Three of the batteries in each cartridge carry this label on the side that faces up, which makes 150,000 a year. It shows type, polarity and warnings, and must stay readable for five years at up to 40 °C indoors.

The face is smooth ABS. Its flat part measures 76 mm from foot to lid seam and 146 mm along the battery. The seam itself must stay uncovered. The print needs 65 x 130 mm.

Above the battery only about 1 mm is free when the battery is at its largest, and the cartridge slides in under the bay's roof. Labels are put on by hand.

White self-adhesive PET film suits this: it does not tear or yellow like paper, and at 0.1 mm it takes little of the 1 mm under the roof.

The label is 69 x 134 mm. That holds the print with a 2 mm margin, and leaves 3 to 4 mm on each side and 6 mm at each end of the flat. A label stuck on slightly askew therefore still misses the seam and the rounded edges of the case.

Its corners have a 1 mm radius, so that they do not lift when the battery is slid into place. A steel-rule die cuts it.

The part in CadQuery (millimetres):

```python
"""Block label."""

import cadquery as cq

FILM, PATCH_R = 0.1, 1
LABEL = (69, 134)


def make_patch(width, length, thickness):
    """A die-cut label, tape or pad."""
    return (
        cq.Workplane("XY")
        .rect(width, length)
        .extrude(thickness)
        .edges("|Z")
        .fillet(PATCH_R)
    )


result = make_patch(*LABEL, FILM)
```
